This arm carries one motor of a folding drone and swings 114° about a vertical axis. x runs from that axis to the motor; z = 0 is the arm's top.

- Above: bore 6.6 mm, 2 mm deep, its face at z 0.3.
- Below: post 7.4 mm, z −7.1 to −3.1. Stops meet a 9.5 mm wide neck up to x 7.6.
- Motor at x 80.5: base 14.6 mm, seated at z −2.9, three M1.6 screws on a 9 mm circle. The 15.7 mm bell starts 2.6 mm above the seat.
- Detent at z −4.2: plunger neck 2.6 wide, 3.2 high; its shoulder, 5 wide, stops at x 10. The 3.2 mm spring ends at x 27.4.
- Cover, 1.1 mm thick, outer face z −7, under the motor −9.5. Its 1.4 mm screws: (32, −0.6), (82.6, 3.6), (76.9, 0). Their seats in the cover reach z −4.5 in the beam and −7 under the motor, where a 15 mm ring on the cover reaches z −5.3.
- Three 0.8 mm wires leave through the hinge.
- Folded, the body lies toward +y, 8 mm from the centre line at x 20 and over 10 mm beside the motor's cup.
- Thrust 0.82 N; abuse 20 N at the motor.
- Mark it for clockwise rotation.

Wires, spring and plunger must all go in, so the arm is a channel open below, with 1.2 mm walls. It is injection moulded in PC-ABS, which takes crash loads better than plain ABS.

The hub turns on the post with a 7.6 mm bore and carries a 6.4 mm journal on top. A 3.4 mm passage through it lets out the three wires.

An open channel twists easily, so a zigzag rib in four bays ties its walls together, notched for the wires. Beyond the neck the beam widens to 11.5 mm, all on the +y side, where 6.75 mm from the centre line still clears the body.

The motor sits in a 15 mm recess on a 1.2 mm web. The bell is wider than that recess, so the top steps down 0.7 mm there and leaves 0.4 mm under the bell. A cross wall at x 27.4 takes the spring. A raised pip marks the clockwise hand. The 20 N case needs a test.

CAD program (CadQuery, mm):

```python
"""Front left arm."""

import math
import cadquery as cq

WALL, THIN = 1.2, 1.0
DRAFT, TALL_DRAFT, SHUT_DRAFT = 1, 0.6, 3
PLAY = 0.1
SIDES = (1, -1)
SMALL_SCREW = dict(d=1.4, pilot=1.1, clear=1.7, recess=3.1, boss=3.2, head=2.7, high=1.15)
SMALL_SCREW_L = 4
FRONT = dict(pivot=(24.4, -37.3), top=45.5, splay=-27, length=80.5, depth=7, fold=114, hand=1)
ARM_NECK, ARM_SWELL, ARM_EDGE = 9.5, 2, 0.7
SWELL_FROM, SWELL_BEFORE_CUP, SWELL_RAMP = 22, 13.5, 2.5
CUP_D, CUP_H, CUP_BORE, CUP_SEAT = 17.5, 9.5, 15, 2.9
CUP_STEP, STEP_RAMP = 0.7, 1.6  # the top steps down to the cup's rim where the swell ends
CUP_RAMP = (12.5, 7.5)  # where the underside drops to the cup, before the motor's axis
HUB_D, HUB_BORE, COLLAR_D, COLLAR_H = 11, 7.6, 8.4, 0.2
JOURNAL_D, JOURNAL_H, WIRE_WAY = 6.4, 2, 3.4
RUN = 0.2
COVER_T, COVER_SCREW, COVER_SCREW_SINK, COVER_RING_H = 1.1, (32, -0.6), 1.5, 3.1
CUP_SCREWS, LEDGES = [(4.1, 60), (3.6, 180)], (30, 90, 150, 210, 270, 330)  # two screws draw the cover's ring onto ledges in the cup
LATTICE_FROM, LATTICE_BAYS = 31.5, 4  # slanting ribs keep the open channel from twisting
PHASE_WIRE, WIRE_LANE, LANE_W = 0.8, 3.1, 2.8  # the cover clamps the wires in a notch of each rib
HAND_PIP = dict(d=2, high=0.4, on_blade=(6.5, -0.3, 3.4), before_motor=10.2)
COVER_DRAFT = 5  # the cup narrows inside at this angle, as the cover's ring does
PLUNGER_NECK = 2.6
PLUNGER_BODY = (4, 5)
PLUNGER_TRAVEL = (-0.4, 1.1)
DETENT_SPRING = dict(wire=0.5, outer=3.2, active_coils=14, free_length=17, fitted_length=13)  # 8 N fitted
NECK_SOLID = 10
NECK_ROOF = 1.6
SPRING_FROM = NECK_SOLID - PLUNGER_TRAVEL[0] + PLUNGER_BODY[0]
SPRING_SEAT = SPRING_FROM + DETENT_SPRING["fitted_length"]
FOOT_CIRCLE = 9
RACE_D = 4
MOTOR_THREAD = 1.6
FOOT_TURN = 0


def rect(x0, x1, y0, y1, r=0):
    return [(x0, y0, r), (x1, y0, r), (x1, y1, r), (x0, y1, r)]


def centred(w, h, x=0, y=0, r=0):
    return rect(x - w / 2, x + w / 2, y - h / 2, y + h / 2, r)


def polar(at, r, angle):
    return at[0] + r * math.cos(math.radians(angle)), at[1] + r * math.sin(math.radians(angle))


def lean(height, draft=DRAFT):
    return abs(height) * math.tan(math.radians(draft))


def outline(corners, z=0, inset=0):
    """A wire through corners (x, y, radius), moved in by inset, at the height z."""
    points = [cq.Vector(c[0], c[1], 0) for c in corners]
    sense = 1 if sum(a.cross(b).z for a, b in zip(points, points[1:] + points[:1])) > 0 else -1
    lift = cq.Vector(0, 0, z)
    bends = []
    for k, p in enumerate(points):
        into, out = (p - points[k - 1]).normalized(), (points[(k + 1) % len(points)] - p).normalized()
        inward = cq.Vector(-into.y - out.y, into.x + out.x, 0) * (sense / (1 + into.dot(out)))
        p, turn = p + inward * inset, math.atan2(into.cross(out).z, into.dot(out))
        convex = math.copysign(1, turn) * sense
        if len(corners[k]) > 2 and corners[k][2]:
            r = max(corners[k][2] - convex * inset, 0.2)
            run, rise = r * math.tan(abs(turn) / 2), r / math.cos(turn / 2) - r
            bends.append([q + lift for q in (p - into * run, p + inward.normalized() * (convex * rise), p + out * run)])
        else:
            bends.append([p + lift])
    edges = []
    for bend, following in zip(bends, bends[1:] + bends[:1]):
        if len(bend) > 1:
            edges.append(cq.Edge.makeThreePointArc(*bend))
        edges.append(cq.Edge.makeLine(bend[-1], following[0]))
    return cq.Wire.assembleEdges(edges)


def tiers(corners, levels):
    """An outline lofted through levels (height, inset)."""
    return cq.Workplane(obj=cq.Solid.makeLoft([outline(corners, z, inset) for z, inset in levels], True))


def prism(corners, z0, z1, draft=DRAFT, inset=0):
    """An outline raised from z0 to z1, narrowing by the draft."""
    return tiers(corners, [(z0, inset), (z1, inset + lean(z1 - z0, draft))])


def across(side_view):
    """A side view (x, z) extruded across the whole width of the arm."""
    return cq.Workplane("XZ", origin=(0, 20, 0)).polyline(side_view).close().extrude(40)


def round_off(at, steps):
    """A round feature at (x, y), revolved through steps (diameter, height)."""
    profile = [(0, steps[0][1]), *((d / 2, z) for d, z in steps), (0, steps[-1][1])]
    return cq.Workplane("XZ", origin=(at[0], at[1], 0)).polyline(profile).close().revolve(360, (0, 0, 0), (0, 1, 0))


def post(at, d, z0, z1, draft=DRAFT):
    """A boss or hole from z0 to z1, narrowing by the draft."""
    return round_off(at, [(d, z0), (d - 2 * lean(z1 - z0, draft), z1)])


def pilot(at, screw, face, depth):
    """The blind hole of a thread-forming screw, with a lead-in."""
    return round_off(at, [(screw["pilot"] + 0.4, face), (screw["pilot"], face + math.copysign(0.2, depth)), (screw["pilot"], face + depth)])


def plunger_z(arm):
    """The plunger's axis, below the arm's top."""
    return COVER_T + PLAY + DETENT_SPRING["outer"] / 2 - arm["depth"]


def beam_plan(arm, start=0):
    half, end = ARM_NECK / 2, arm["length"]
    wide, last = half + ARM_SWELL, end - SWELL_BEFORE_CUP
    return [(start, -half), (end - 10, -half, 4), (end - 4, -half - 2.4), (end - 4, half + 2.4), (end - 10, half, 1), (last + 1.6, half),
            (last, wide), (SWELL_FROM, wide), (SWELL_FROM - SWELL_RAMP, half), (start, half)]


def under_arm(arm):
    """Side view of all that lies below the arm's underside."""
    end = arm["length"]
    return [(-30, -arm["depth"]), (end - CUP_RAMP[0], -arm["depth"]), (end - CUP_RAMP[1], -CUP_H), (end + 30, -CUP_H), (end + 30, -70), (-30, -70)]


def over_cup(arm, drop=0):
    """Side view of all that lies above the step before the cup, lowered by drop."""
    end = arm["length"]
    start = end - SWELL_BEFORE_CUP - drop / 2
    return [(start, 5), (start, -drop), (start + STEP_RAMP, -drop - CUP_STEP), (end + 30, -drop - CUP_STEP), (end + 30, 5)]


def cover_screws(arm):
    """In the beam and in the cup: the place, the cover's outer face there, and the ceiling that the boss hangs from."""
    return [(COVER_SCREW, -arm["depth"], -WALL)] + [(polar((arm["length"], 0), *at), -CUP_H, -CUP_SEAT - WALL) for at in CUP_SCREWS]


def lattice(arm):
    """Plan of the rib that zigzags from wall to wall."""
    near, far = WALL / 2 + 0.15 - ARM_NECK / 2, ARM_NECK / 2 + ARM_SWELL - WALL / 2 - 0.15
    bay = (arm["length"] - SWELL_BEFORE_CUP - WALL - LATTICE_FROM) / LATTICE_BAYS
    half = THIN / 2 * math.hypot(1, (far - near) / bay) * 0.9
    line = [(LATTICE_FROM + k * bay, near if k % 2 else far) for k in range(LATTICE_BAYS + 1)]
    return [(x, y + half) for x, y in line] + [(x, y - half) for x, y in reversed(line)]


def hand_pip(at, z):
    return round_off(at, [(HAND_PIP["d"] + 0.4, z - 0.6), (HAND_PIP["d"], z), (HAND_PIP["d"] - 0.6, z + HAND_PIP["high"])])


def motor_holes(at=(0, 0)):
    return [polar(at, FOOT_CIRCLE / 2, FOOT_TURN + 120 * k) for k in range(3)]


def lead_way(arm):
    """The window from the cup into the channel."""
    end = arm["length"]
    return prism(rect(end - CUP_D / 2 - 1.5, end - 5.4, -WIRE_WAY / 2, WIRE_WAY / 2), -CUP_SEAT - WALL - 0.1, -WALL - CUP_STEP, SHUT_DRAFT)


def arm_body(arm):
    depth, motor, web = arm["depth"], (arm["length"], 0), CUP_SEAT + WALL
    low = -CUP_H - 0.5
    body = tiers(beam_plan(arm), [(low, -lean(low + depth)), (-ARM_EDGE, lean(depth - ARM_EDGE)), (0, lean(depth) + ARM_EDGE)])
    body = body.union(post(motor, CUP_D, low, 0))
    body = body.union(round_off((0, 0), [
        (HUB_D + 2 * lean(low + depth, TALL_DRAFT), low), (HUB_D - 2 * lean(depth, TALL_DRAFT), 0), (COLLAR_D + 2 * COLLAR_H, 0), (COLLAR_D, COLLAR_H),
        (JOURNAL_D, COLLAR_H), (JOURNAL_D, JOURNAL_H - 0.3), (JOURNAL_D - 0.6, JOURNAL_H)]))

    # wire channel and cup, open below
    ribs = prism(lattice(arm), COVER_T + PLAY - depth, 0, -TALL_DRAFT).cut(
        prism(centred(2 * motor[0], LANE_W, y=WIRE_LANE), low, COVER_T + PHASE_WIRE - depth, SHUT_DRAFT, inset=-lean(CUP_H - depth + 2, SHUT_DRAFT)))
    channel = (
        prism(beam_plan(arm, NECK_SOLID - WALL), low, -WALL, inset=WALL - lean(low + depth))
        .cut(across(over_cup(arm, WALL)))
        .cut(post(motor, CUP_BORE + 2 * WALL, -web, 0, -DRAFT))
        .union(post(motor, CUP_D - 2 * WALL + 2 * lean(low + CUP_H - COVER_T, COVER_DRAFT), low, -web, COVER_DRAFT))
        .cut(ribs)
    )
    ledge = prism(rect(CUP_BORE / 2 - 1.6, CUP_D / 2, -THIN / 2, THIN / 2), COVER_T + COVER_RING_H - CUP_H, -web, -DRAFT)
    for angle in LEDGES:
        channel = channel.cut(ledge.rotate((0, 0, 0), (0, 0, 1), angle).translate((*motor, 0)))
    body = body.cut(channel)

    body = (
        body.cut(across(over_cup(arm)))
        .cut(post(motor, CUP_BORE, 0, -CUP_SEAT))
        .cut(lead_way(arm))
        .cut(post(motor, RACE_D - 1, -CUP_SEAT, -web))
    )
    for at in motor_holes(motor):
        body = body.cut(post(at, MOTOR_THREAD + 0.35, -CUP_SEAT, -web))

    # hollow hub and its gate, which guides the plunger's neck and lets the wires pass above it
    body = body.cut(round_off((0, 0), [
        (HUB_BORE + 0.6, -depth), (HUB_BORE, 0.3 - depth), (HUB_BORE - 2 * lean(depth - WALL, TALL_DRAFT), -WALL),
        (WIRE_WAY + 1, -WALL), (WIRE_WAY, 0.6 - WALL), (WIRE_WAY - 0.1, JOURNAL_H)]))
    gate, ceiling = (PLUNGER_NECK + RUN) / 2, plunger_z(arm) + DETENT_SPRING["outer"] / 2 + PLAY
    body = body.cut(prism(rect(2.5, NECK_SOLID + 1, -gate, gate), low, -NECK_ROOF, TALL_DRAFT, inset=-lean(low - ceiling, TALL_DRAFT)))
    for s in SIDES:  # ledges over the plunger's body
        body = body.union(prism(rect(NECK_SOLID - 0.5, SPRING_FROM + 1, s * (gate + 0.05), s * (gate + 1.05)), ceiling, -0.5, 0))
    body = body.union(prism(rect(SPRING_SEAT, SPRING_SEAT + WALL, 0.5 - ARM_NECK / 2, 1.7), COVER_T - depth, -0.5, -TALL_DRAFT,
                            inset=lean(ceiling + depth - COVER_T, TALL_DRAFT)))
    for at, outside, root in cover_screws(arm):
        face = outside + COVER_SCREW_SINK + THIN
        body = body.union(post(at, SMALL_SCREW["boss"], face, root + 0.4, -DRAFT))
        body = body.cut(pilot(at, SMALL_SCREW, face, SMALL_SCREW_L - THIN + 0.2))
    return body.cut(across(under_arm(arm)))


arm = FRONT

result = arm_body(arm).union(hand_pip((arm["length"] - HAND_PIP["before_motor"], 0), -CUP_STEP))
```
